This housing holds the first joint of a robot arm and is the arm's foot; 80 are made yearly. Depths count from the joint's output face. It takes a 60 mm reducer and motor plate down to 42, held by eight M3 on a 54 circle, a 48 mm stator ending at 66, and a 15 x 24 x 5 bearing behind that. A 44 mm brake and a board stand on its back at 77, held by three M3 on a 37 circle, and the motor's 4.6 mm lead comes through to the board on the same circle. Over them goes a round cover of 48 mm bore, with an O-ring and four M2.5 on a 57 circle. It bolts to a plate at 61 that has a 63 mm hole and six M6 threads on an 80 circle. It passes out through a 68 mm hole in a thin shell, whose inner side also runs 43 mm from the axis on one side. The joint gives 70 N m at peak, and the arm may tilt it with 100 N m. Rain reaches the front, where a 40 x 60 x 5 lip seal lies ahead of the reducer.

Reducer, stator and rear bearing must share one axis. All their seats step down in diameter from the front, so they are bored in one clamping of a turned 6061-T6 piece. Aluminium also leads the motor's heat to the plate.

The barrel is 66 mm across, which leaves 1 mm in the shell's hole and a 3 mm wall round the reducer. Behind it the wall thickens round the smaller stator, and the reducer's M3 screws find 9 mm of thread there.

The foot is a flange 95 mm across and 8 mm thick. Under 100 N m the most loaded M6 takes about 4 × 100 / (6 × 0.08) = 830 N. One side is cut flat at 41 mm from the axis, because the full flange would run into the shell. A 63 mm tail centres the housing in the plate, and a thin collar behind it centres the cover.

The part in build123d (millimetres):

```python
"""Base housing."""

import math
from dataclasses import dataclass
from functools import cache
from build123d import *

PITCH = {2: 0.4, 2.5: 0.45, 3: 0.5, 4: 0.7, 5: 0.8, 6: 1.0, 10: 1.5}
CLEAR = {2: 2.4, 2.5: 2.9, 3: 3.4, 4: 4.5, 5: 5.5, 6: 6.6, 10: 11}
LEAD_IN = 0.5  # chamfer of bores, spigots and shaft ends
PILOT_PLAY, SPIGOT_PLAY = 0.04, 0.1  # off the shaft: where a pilot locates, and where one link slides into the next


@dataclass(frozen=True)
class JointSize:
    name: str
    dia: float  # housing
    gear: float  # reducer, with its crossed-roller bearing
    gear_pcd: float
    spline: float  # flexspline's cup
    boss: float  # on the cup's floor
    cup: float  # from the boss's face to the circular spline
    teeth: float  # circular spline's width
    ring: float  # output ring, which pilots the next link
    gear_screw: int  # length
    out_pcd: float
    out_screw: int
    stator: float
    air: float  # stator's bore
    core: float  # stator's stack
    coil: float  # winding head
    spigot: float  # between links
    roll: float  # for other housings of the arm; not used here
    ratio: int

    @property
    def gear_len(self):
        return BOSS_FACE + self.cup + self.teeth

    @property
    def seat(self):  # shoulder under the adapter plate
        return self.gear_len + PLATE_RIM

    @property
    def stack_end(self):  # the large winding head goes round the adapter plate's hub
        return (self.seat + 1 if self.air > PLATE_HUB_D else self.gear_len + PLATE_HUB + 0.5) + self.coil + self.core

    @property
    def wall(self):  # inner face of the back wall
        return self.stack_end + self.coil + 1

    @property
    def back(self):
        return self.wall + BACK_WALL

    @property
    def reach(self):  # for other housings of the arm; not used here
        return self.back + CAP_SKIRT

    @property
    def stub(self):  # for other housings of the arm; not used here
        return self.dia / 2 + 1 + STUB_RING


LARGE = JointSize("Large", dia=66, gear=60, gear_pcd=54, spline=43, boss=27.2, cup=20, teeth=6.5, ring=40, gear_screw=40, out_pcd=27, out_screw=5,
                  stator=48, air=34, core=20, coil=3, spigot=60, roll=119, ratio=120)  # J1, J2, J3
SMALL = JointSize("Small", dia=56, gear=50, gear_pcd=44, spline=36, boss=23, cup=17.5, teeth=6, ring=30, gear_screw=35, out_pcd=22, out_screw=3,
                  stator=38, air=24, core=10, coil=3, spigot=50, roll=132, ratio=100)  # J4, J5, J6
RIM = 2.5  # the housing's rim lies this far behind the output face
GEAR_FLANGE = 11
BOSS_FACE = 12.5
GEAR_SCREWS = 8
PLATE_RIM, PLATE_HUB, PLATE_HUB_D, BACK_WALL = 3, 6.5, 29, 7
ROTOR_BEARING = (15, 24, 5)  # 6802
BEARING_LIP, WAVE_GAP, BOND_GAP = 21, 0.6, 0.03  # a wave washer sets the rear bearing while its retaining compound cures
BRAKE_D = 44
BOARD_PCD = 37
BOARD_SCREW_ANGLES = (60, 180, 300)
LEAD_HOLE = 6
STUB_RING = 6
CAP_SKIRT = 4
BASE_D, BASE_T, BASE_PCD, BASE_FLAT, BASE_SEAT, BASE_TAIL = 95, 8, 80, 41, 61, 63  # the foot lies on the shoulder plate, and the tail goes through it
BACK_COVER = (48, 51, 32, 2.5)
BACK_PCD = 57
BACK_COLLAR = 3


def profile(*points, plane=Plane.XZ, radii=()):
    """A closed outline on a plane; radii rounds its corners, in their order (0 leaves one sharp)."""
    with BuildSketch() as outline:
        with BuildLine():
            Polyline(*points, close=True)
        make_face()
        for corner, radius in zip(points, radii):
            if radius:
                fillet(outline.vertices().sort_by_distance((*corner, 0))[0], radius)
    return plane * outline.sketch


def turned(*points):
    """The section of a turned piece from (diameter, z) pairs."""
    return profile(*[(d / 2, z) for d, z in points])


def circle_of(pcd, count, z=0.0, start=0.0):
    return [Rot(0, 0, start + 360 * k / count) * Pos(pcd / 2, 0, z) for k in range(count)]


FLIP = Rot(180, 0, 0)


class Bore(BasePartObject):
    """A flat-bottomed hole that goes one way only, along -z."""

    def __init__(self, d, depth):
        super().__init__(Solid.make_cylinder(d / 2, depth, Plane.XY.offset(-depth)), mode=Mode.SUBTRACT)


class BlindHole(BasePartObject):
    """A blind hole that ends in the drill's point."""

    def __init__(self, d, depth):
        corners = [(0, 0), (d / 2, 0), (d / 2, -depth), (0, -depth - d / 2 / math.tan(math.radians(59)))]
        super().__init__(Solid.revolve(Face(Wire.make_polygon([(r, 0, z) for r, z in corners])), 360, Axis.Z), mode=Mode.SUBTRACT)


class TappedHole(BasePartObject):
    """A blind thread of this depth, and the tap drill's hole two pitches deeper."""

    def __init__(self, d, depth):
        core, drilled = (d - PITCH[d]) / 2, depth + 2 * PITCH[d]
        corners = [(0, 0), (d / 2, 0), (d / 2, -depth), (core, -depth), (core, -drilled), (0, -drilled - core / math.tan(math.radians(59)))]
        super().__init__(Solid.revolve(Face(Wire.make_polygon([(r, 0, z) for r, z in corners])), 360, Axis.Z), mode=Mode.SUBTRACT)


def gear_screws(j, depth):
    return circle_of(j.gear_pcd, GEAR_SCREWS, -depth, 180 / GEAR_SCREWS)


def board_screws(z):
    return [Rot(0, 0, angle) * Pos(BOARD_PCD / 2, 0, z) for angle in BOARD_SCREW_ANGLES]


def joint_bores(j):
    """The seats of seal, reducer, stator and back bearing, all bored from the front."""
    seat, lip = ROTOR_BEARING[1] + BOND_GAP, -j.wall - ROTOR_BEARING[2] - WAVE_GAP
    return turned((0, -RIM), (j.gear + 1, -RIM), (j.gear, -RIM - LEAD_IN), (j.gear, -j.seat), (j.stator + 0.06, -j.seat), (j.stator + 0.06, -j.stack_end),
                  (j.stator - 3, -j.stack_end), (j.stator - 3, -j.wall), (seat + 1, -j.wall), (seat, -j.wall - LEAD_IN), (seat, lip),
                  (BEARING_LIP, lip), (BEARING_LIP, -j.back), (0, -j.back))


def joint_holes(j):
    """Threads for the reducer and the board, and the way of the motor's leads."""
    with Locations(gear_screws(j, j.seat)):
        TappedHole(3, GEAR_FLANGE + j.gear_screw - j.seat + 1)
    with Locations([place * FLIP for place in board_screws(-j.back)]):
        TappedHole(3, 6) if j is SMALL else Bore(3, BACK_WALL)
    with Locations(Pos(BOARD_PCD / 2, 0, -j.back) * FLIP):
        BlindHole(LEAD_HOLE, j.back - j.stack_end + 0.5)


@cache
def make_base_housing():
    """J1's housing. Its foot is the arm's base, six M6 on an 80 circle; the flat clears the shell's slanted side. z = 0 on the output face, and depths run toward -z."""
    j, foot, tail, collar = LARGE, BASE_T - BASE_SEAT, BASE_TAIL - PILOT_PLAY, BACK_COVER[0] - SPIGOT_PLAY
    end = -j.back - BACK_COLLAR
    with BuildPart() as housing:
        revolve(turned((0, -RIM), (j.dia - 1, -RIM), (j.dia, -RIM - LEAD_IN), (j.dia, foot), (BASE_D, foot), (BASE_D, -BASE_SEAT), (tail, -BASE_SEAT),
                       (tail, LEAD_IN - j.back), (tail - 1, -j.back), (collar, -j.back), (collar, end + LEAD_IN), (collar - 1, end),
                       (BRAKE_D + 1, end), (BRAKE_D + 1, -j.back), (0, -j.back)))
        revolve(joint_bores(j), mode=Mode.SUBTRACT)
        with Locations((BASE_FLAT, 0, -BASE_SEAT)):
            Box(10, BASE_D, BASE_T, align=(Align.MIN, Align.CENTER, Align.MIN), mode=Mode.SUBTRACT)
        with Locations(circle_of(BASE_PCD, 6, foot, 30)):
            Bore(CLEAR[6], BASE_T)
        joint_holes(j)
        with Locations([place * FLIP for place in back_cover_screws(-j.back)]):
            TappedHole(2.5, 6)
    return housing.part


def back_cover_screws(z):
    return circle_of(BACK_PCD, 4, z, 45)


result = make_base_housing()
```
